On a small robot arm, this part holds the shoulder servo on the turntable and takes its full 9.8 N m stall torque, indoors. From the turntable's top face and centre, the servo's output axis runs left to right 53.5 mm up; its case is 47 mm wide and 34 mm deep with 1.3 mm chamfers on its upright edges, ends 3 mm up, and has M3 threads in both side faces at ±14 mm front to rear, 7.5 and 35.5 mm up. Its cable plugs in at the rear, 8 mm right of centre and 30.5 to 41.5 mm up. The turntable offers M3 threads at (±18, ±13) mm and two 3 mm dowels at (±19, 0), standing 2.5 mm proud. A 26 mm horn turns on that axis at each side, 23 to 27 mm from the centre, and comes down to 40.5 mm. We build 200 a year.

The torque tries to tip the part over its front or rear edge. With 33 mm from that edge to the far screws, each of the two sees about 9.8 / (2 × 0.033) = 150 N, which M3 takes easily. I mill it from one 6061 block, so the servo's seat and the dowel holes belong to the same piece, and anodise it.

The 3 mm floor is the servo's rest. The pocket is 47.1 mm wide, a close fit, but 39.8 mm deep front to rear: that spare 2.9 mm a side lets the servo's chamfered edges clear 4.2 mm corner radii, which an 8 mm cutter can leave in a deep pocket. The servo's flat sides reach 15.7 mm from the middle, and the radii begin just there. At 38.6 mm front to rear they would begin at 15.1 mm and leave 0.007 mm of the 0.05 mm play a side, which anodising alone can fill. With its 2 mm walls the block is 43.8 mm front to rear.

The side walls stop at 39.5 mm, 1 mm under the horns. Front and rear walls stop at 35 mm and are notched down to 30 mm, the rear one for the plug. Walls are about 2 mm and windowed. The floor screws are countersunk, since the servo stands on them.

CAD program (build123d, mm):

```python
"""Shoulder cradle."""

from build123d import *

SHOULDER_Z = 130.5
CLEAR = {2: 2.2, 3: 3.2, 4: 4.3}
SINK = {2: 4.48, 3: 6.72, 4: 8.96}  # ISO 10642 heads
PLAY = 0.05
DOWEL_D = 3
DOWEL_SLIP = 0.03
BIG_H = 47
BIG_HOLES = [(x, y) for x in (-14, 14) for y in (18, 46)]
TABLE_TOP = 77
CRADLE_W, CRADLE_D, CRADLE_FLOOR, CRADLE_WALL, CRADLE_CHAMFER, CRADLE_CORNER = 51, 43.8, 3, 2, 2, 4.2
CRADLE_SIDE_H, CRADLE_FRONT_H, CRADLE_NOTCH_H, CRADLE_NOTCH_W = 39.5, 35, 30, (21, 27)
CRADLE_FRONT_WINDOW, CRADLE_SIDE_WINDOW = (35, 7, 25.5), (23.6, 10.5, 27)  # wide, from, to
CRADLE_SCREWS = [(x, y) for x in (-18, 18) for y in (-13, 13)]
CRADLE_DOWELS = [(-19, 0), (19, 0)]
LEAD_IN = 0.4
X, Y, Z = Vector(1, 0, 0), Vector(0, 1, 0), Vector(0, 0, 1)
SIDES = (-1, 1)
ON_FLOOR = (Align.CENTER, Align.CENTER, Align.MIN)
CUT = Mode.SUBTRACT


def both_halves(half):
    """An outline that is symmetric about its second axis."""
    return [*half, *[(-p[0], *p[1:]) for p in reversed(half) if p[0]]]


def at_z(points, z):
    return [(x, y, z) for x, y in points]


def at_x(points, x):
    return [(x, y, z) for y, z in points]


def outline(corners):
    """A face through corners (u, v) or (u, v, radius)."""
    points = [c[:2] for c in corners]
    turning = sum(a[0] * b[1] - a[1] * b[0] for a, b in zip(points, points[1:] + points[:1]))
    with BuildSketch() as s:
        Polygon(*(points if turning > 0 else points[::-1]), align=None)
        for u, v, r in (c for c in corners if len(c) > 2):
            fillet(s.vertices().sort_by_distance((u, v, 0))[0], r)
    return s.sketch


def rectangle(u0, u1, v0, v1, r=None):
    return outline([(u, v, r) if r else (u, v) for u, v in ((u0, v0), (u1, v0), (u1, v1), (u0, v1))])


def pad(sketch, axis, a, b, mode=Mode.ADD):
    """Extrudes a sketch from a to b along X (drawn in y, z), Y (in x, z) or Z (in x, y)."""
    plane = Plane.YZ if axis is X else Plane.XZ if axis is Y else Plane.XY
    extrude(Pos(axis * min(a, b)) * (plane * sketch), amount=abs(b - a), dir=axis, mode=mode)


def holes(points, along, d, depth, point=False):
    with Locations(*[Plane(p, z_dir=along) for p in points]):
        Cylinder(d / 2, depth, align=ON_FLOOR, mode=CUT)
        if point:
            with Locations((0, 0, depth)):
                Cone(d / 2, 0, 0.3 * d, align=ON_FLOOR, mode=CUT)


def countersinks(points, along, size):
    with Locations(*[Plane(p, z_dir=along) for p in points]):
        Cone(SINK[size] / 2, size / 2, (SINK[size] - size) / 2, align=ON_FLOOR, mode=CUT)


def lead_in(w, h, r, top):
    """The chamfer round the mouth of a pocket."""
    with BuildSketch(Plane.XY.offset(top)) as mouth:
        RectangleRounded(w + 2 * LEAD_IN, h + 2 * LEAD_IN, r + LEAD_IN)
    extrude(mouth.sketch, amount=-LEAD_IN, taper=45, mode=CUT)


CRADLE_SERVO_SCREWS = [(y, SHOULDER_Z - TABLE_TOP - t) for y, t in BIG_HOLES]
CRADLE_ROOM = (BIG_H + 2 * PLAY, CRADLE_D - 2 * CRADLE_WALL)  # its corner radii begin where the servo's flat sides end
CRADLE_NOTCH = both_halves([(CRADLE_NOTCH_W[0] / 2, CRADLE_NOTCH_H, 2), (CRADLE_NOTCH_W[1] / 2, CRADLE_FRONT_H), (CRADLE_NOTCH_W[1] / 2, CRADLE_SIDE_H + 2)])


def window_sketch(w, v0, v1, r=1.6):
    return rectangle(-w / 2, w / 2, v0, v1, r)


with BuildPart() as p:
    Box(CRADLE_W, CRADLE_D, CRADLE_SIDE_H, align=ON_FLOOR)
    chamfer(p.edges().group_by(Axis.Z)[0], CRADLE_CHAMFER)
    with BuildSketch(Plane.XY.offset(CRADLE_FLOOR)):
        RectangleRounded(*CRADLE_ROOM, CRADLE_CORNER)
    extrude(amount=CRADLE_SIDE_H, mode=CUT)
    lead_in(*CRADLE_ROOM, CRADLE_CORNER, CRADLE_SIDE_H)
    for side in SIDES:
        pad(rectangle(-CRADLE_W, CRADLE_W, CRADLE_FRONT_H, CRADLE_SIDE_H), Y, side * (CRADLE_ROOM[1] / 2 - 0.5), side * CRADLE_D, CUT)
    pad(outline(CRADLE_NOTCH), Y, -CRADLE_D, CRADLE_D, CUT)
    pad(window_sketch(*CRADLE_FRONT_WINDOW), Y, -CRADLE_D, CRADLE_D, CUT)
    pad(window_sketch(*CRADLE_SIDE_WINDOW), X, -CRADLE_W, CRADLE_W, CUT)
    holes(at_x(CRADLE_SERVO_SCREWS, -CRADLE_W / 2), X, CLEAR[3], CRADLE_W)
    holes(at_z(CRADLE_SCREWS, 0), Z, CLEAR[3], CRADLE_FLOOR)
    countersinks(at_z(CRADLE_SCREWS, CRADLE_FLOOR), -Z, 3)
    holes(at_z(CRADLE_DOWELS, 0), Z, DOWEL_D + DOWEL_SLIP, CRADLE_FLOOR)

result = p.part
```
